This is one side of a self-raising warning triangle. It swings on an 8 mm steel shaft from nearly flat to 60 degrees. Datum is the shaft's axis and the front face of the fixed bottom bar. A bush flange stands 1.0 mm off that face, the bottom reflector 4.9 mm, and the other side bar passes 16.5 mm in front. That bar's 15 mm hub, 384 mm from this shaft, reaches back to 1.1 mm off the face, so this bar folds only to 4 degrees.

It carries a reflector 355 x 32 x 2 mm, with prisms 2.2 mm deep behind it and a 0.4 mm bead in front, and at 384 mm from the shaft a 3.4 mm steel pin that the other bar hooks onto. Raised, it stops on a screw head 4.5 mm across, 14 mm outboard of the axis and 5.5 mm above it, centred 2.8 mm off the face. The screw's boss stands 5.4 mm off the face. The robot weighs 17 N and gets lifted by the apex, 192 mm to the side of the shaft. Sun, rain, -10 to 60 °C. 10,000 a year.

ASA keeps its strength in sunlight and moulds well at this length. The bar is moulded round the knurled shaft, so that joint has no play to grow along 384 mm.

It is a tray 420 x 36 mm and 7 mm thick with a 2 mm back skin. The reflector lies on a ledge 1 mm below the rim, with 0.7 mm of room at each end for the two plastics' different shrinkage. Back and bead clear the bottom reflector and the other bar by 1.6 mm. The back clears the stop screw's boss by 1.1 mm, and the folded bar's far end clears the other bar's hub by 1.4 mm.

Lifted by the apex, the bar may carry 17 N × 0.192 m = 3.3 N m. The skin alone, 2 x 36 mm, then sees under 8 MPa. At the stop, 14 mm from the axis, the same moment is about 230 N. So a wall 2.6 mm thick meets the screw squarely, tied by a web to the 15 mm hub and by a buttress to the rim.

The pin is pressed 7.5 mm deep into an 8 mm boss. A cone round it guides the other bar up if the two stand too close.

CAD program (FreeCAD, mm):

```python
"""Right bar. The origin lies on the shaft's axis at the bar's back, 6.5 mm in front of the bottom bar's face; x runs along the bar to the apex pin, z to the front."""

import math
import FreeCAD as App
import Part
from FreeCAD import Vector

LEFT, RIGHT = -1, 1
DRAFT = 1
RIB = 1.8
SPAN = 384
BAR_W = 36
RAISED = 60
BAR_T, BAR_SKIN, BAR_HUB = 7, 2, 15
BAR_Z = {LEFT: 16.5, RIGHT: 6.5}
LENS_L, LENS_W, LENS_R, LENS_START = 355, 32, 3, -4
LENS_T, LENS_PLAY, LENS_LEDGE, LENS_GATE = 2, 0.15, 1.5, 8
END_PLAY, END_LEDGE = 0.7, 2.2  # at each end of a lens, for the shrinkage of two resins
PRISM_SIDE = 5.4
PRISM_H = PRISM_SIDE / math.sqrt(6)
LEDGE_Z = BAR_T + 1 - LENS_T
APEX_NECK = 3.4
APEX_SEAT = 2
PAD_Z = BAR_Z[LEFT] - BAR_Z[RIGHT] - 0.5  # the pad round the apex pin keeps the two bars apart
STOP_X, STOP_Y, STOP_Z, STOP_GAP, STOP_WALL, STOP_ARC = 14, 5.5, 2.8, 1.1, 2.6, 45  # the raised right bar stalls on the head of an adjusting screw, behind its round end
STOP_HEAD = 4.5
SHAFT_D = 8

Z_AXIS = Vector(0, 0, 1)


def rect_end(x, r, y0, y1, z):
    """The edges of a rectangle's end at x, from y0 to y1; r is negative at the left end."""
    def line(a, b):
        return Part.LineSegment(Vector(*a, z), Vector(*b, z)).toShape()

    def arc(a, b, c):
        return Part.Arc(Vector(*a, z), Vector(*b, z), Vector(*c, z)).toShape()

    if not r:
        return [line((x, y0), (x, y1))]
    if 2 * abs(r) > abs(y1 - y0) - 1e-6:  # a round end
        return [arc((x - r, y0), (x, (y0 + y1) / 2), (x - r, y1))]
    v, k = math.copysign(r, y1 - y0), 1 - math.sqrt(0.5)
    return [
        arc((x - r, y0), (x - k * r, y0 + k * v), (x, y0 + v)),
        line((x, y0 + v), (x, y1 - v)),
        arc((x, y1 - v), (x - k * r, y1 - k * v), (x - r, y1)),
    ]


def rect(x0, x1, y0, y1, z, left=0, right=0):
    """A rectangular wire with the radii of its left and right corners."""
    bottom = Part.LineSegment(Vector(x0 + left, y0, z), Vector(x1 - right, y0, z)).toShape()
    top = Part.LineSegment(Vector(x1 - right, y1, z), Vector(x0 + left, y1, z)).toShape()
    return Part.Wire([bottom] + rect_end(x1, right, y0, y1, z) + [top] + rect_end(x0, -left, y1, y0, z))


def draw(x0, x1, y0, y1, z0, z1, left=0, right=0, draft=DRAFT):
    """A rectangular block from z0 to z1; it narrows by the draft on its way."""
    d = abs(z1 - z0) * math.tan(math.radians(draft))
    start = rect(x0, x1, y0, y1, z0, left, right)
    end = rect(x0 + d, x1 - d, y0 + d, y1 - d, z1, left and left - d, right and right - d)
    return Part.makeLoft([start, end], True, True)


def draw_polygon(corners, z0, z1, draft=DRAFT):
    """The same for a polygon with its corners counterclockwise."""
    d = abs(z1 - z0) * math.tan(math.radians(draft))
    start = [Vector(x, y, z0) for x, y in corners]
    end = []
    for a, b, c in zip(start[-1:] + start[:-1], start, start[1:] + start[:1]):
        u, v = (b - a).normalize(), (c - b).normalize()
        p = b + (v - u) * (d / u.cross(v).z)
        end.append(Vector(p.x, p.y, z1))
    return Part.makeLoft([Part.makePolygon(p + p[:1]) for p in (start, end)], True, True)


def polar(r, angle):
    return r * math.cos(math.radians(angle)), r * math.sin(math.radians(angle))


def post(d, z0, z1, draft=DRAFT, at=(0, 0)):
    """A round boss or hole, d across at z0."""
    h = abs(z1 - z0)
    return Part.makeCone(d / 2, d / 2 - h * math.tan(math.radians(draft)), h, Vector(*at, z0), Vector(0, 0, z1 - z0))


def side_bar():
    """The tray of the lens, cored ends, and the hub round the shaft."""
    end, hub, deep = LENS_START + LENS_L, STOP_GAP - BAR_Z[RIGHT], LEDGE_Z - BAR_SKIN
    r, middle = BAR_W / 2, LENS_START + LENS_L / 2
    inner = r - BAR_SKIN
    bar = draw(-r, SPAN + r, -r, r, 0, BAR_T, r, r)

    tray_l, tray_w = LENS_L / 2 + END_PLAY, LENS_W / 2 + LENS_PLAY
    tray = draw(middle - tray_l, middle + tray_l, -tray_w, tray_w, LEDGE_Z, BAR_T, LENS_R, LENS_R, -2)
    # room in a tray's rim for what is left of the lens's gate
    gate_l = (LENS_GATE + 4) / 2
    gate = draw(middle - gate_l, middle + gate_l, -LENS_W / 2 - 0.8, -LENS_W / 2 + 0.8, BAR_T, LEDGE_Z, 0.4, 0.4, 2)
    core = draw(BAR_HUB / 2 + 1.5, end - END_LEDGE, LENS_LEDGE - LENS_W / 2, LENS_W / 2 - LENS_LEDGE, LEDGE_Z, BAR_SKIN, 2, 2)
    hub_pocket = draw(-inner, BAR_HUB / 2 - 0.5, -inner, inner, 0, deep, left=inner)
    apex_pocket = draw(end + END_PLAY + RIB, SPAN + inner, -inner, inner, 0, BAR_T - BAR_SKIN, right=inner)
    for room in (tray, gate, core, hub_pocket, apex_pocket):
        bar = bar.cut(room)

    ribs = []
    for angle in (90, 150, 210, 270):
        rib = draw(0, BAR_W / 2 - 1, -0.8, 0.8, deep, 0)
        rib.rotate(Vector(0, 0, 0), Z_AXIS, angle)
        ribs.append(rib)
    for y in (-3.5, 3.5):  # ribs that lead the hub's moment into the tray
        ribs.append(draw(BAR_HUB / 2, 50, y - 0.8, y + 0.8, BAR_SKIN, LEDGE_Z - PRISM_H - 0.2))
    for rib in ribs:
        bar = bar.fuse(rib)
    bar = bar.fuse(post(BAR_HUB, deep, hub, 0.6)).removeSplitter()
    return bar.cut(Part.makeCylinder(SHAFT_D / 2, LEDGE_Z - 1.2 - hub, Vector(0, 0, hub)))


def stop():
    """The wall that meets the stop screw squarely, with its web to the hub and its buttress along the bar's rim."""
    face, r = STOP_Y - (BAR_Z[RIGHT] - STOP_Z) * math.tan(math.radians(0.6)), BAR_W / 2
    heel, back = STOP_X - STOP_HEAD / 2 - 0.6, face + STOP_WALL
    run, rise = polar(BAR_HUB / 2, 90 - RAISED)  # the web stands on a rib of the round end
    low = STOP_GAP - BAR_Z[RIGHT]
    web = draw_polygon([(heel - run, face - rise), (heel, face), (r, face), (heel + run, back + rise), (heel - run, back - rise)], 0, low, 0.6)
    start = math.degrees(math.atan2(face + 1, STOP_X + 2))
    buttress = draw_polygon([(0, 0), polar(2 * (r + 1), start), polar(2 * (r + 1), start + STOP_ARC)], 0, low, 0.6)
    buttress = buttress.cut(post(2 * (r - BAR_SKIN), 0, low, -0.6))
    wall = web.fuse(buttress).common(post(2 * r, 0, low, 0.6)).removeSplitter()
    wall.rotate(Vector(0, 0, 0), Z_AXIS, RAISED - 180)
    return wall


skin, boss = BAR_T - BAR_SKIN, APEX_NECK / 2 + 2.3
bar = side_bar()

wall = stop()
root = [f for f in wall.Faces if f.BoundBox.ZMin > -0.01][0]
inner = BAR_W / 2 - BAR_SKIN
pocket = draw(-inner, BAR_HUB / 2, -inner, inner, 0, LEDGE_Z - BAR_SKIN, left=inner, draft=0)
filling = root.extrude(Vector(0, 0, LEDGE_Z - BAR_SKIN)).common(pocket)
bar = bar.fuse(wall).fuse(filling).removeSplitter()

# boss of the apex pin, and the cone up which the left bar rides if the two stand too close
bar = bar.fuse(Part.makeCone(boss + 5.5, boss + 0.5, PAD_Z - BAR_T, Vector(SPAN, 0, BAR_T)))
bar = bar.cut(Part.makeCone(boss + 4.8, boss + 0.3, PAD_Z - 2.2 - skin, Vector(SPAN, 0, skin)))
bar = bar.fuse(post(2 * boss, PAD_Z - 2, APEX_SEAT - 1.6, at=(SPAN, 0))).removeSplitter()

# the pin's hole with its lead-in
neck, lead = (APEX_NECK - 0.1) / 2, 0.3
bar = bar.cut(Part.makeCylinder(neck, PAD_Z - APEX_SEAT, Vector(SPAN, 0, APEX_SEAT)))
bar = bar.cut(Part.makeCone(neck, neck + lead, lead, Vector(SPAN, 0, PAD_Z - lead)))

result = bar.removeSplitter()
Part.show(result)
```
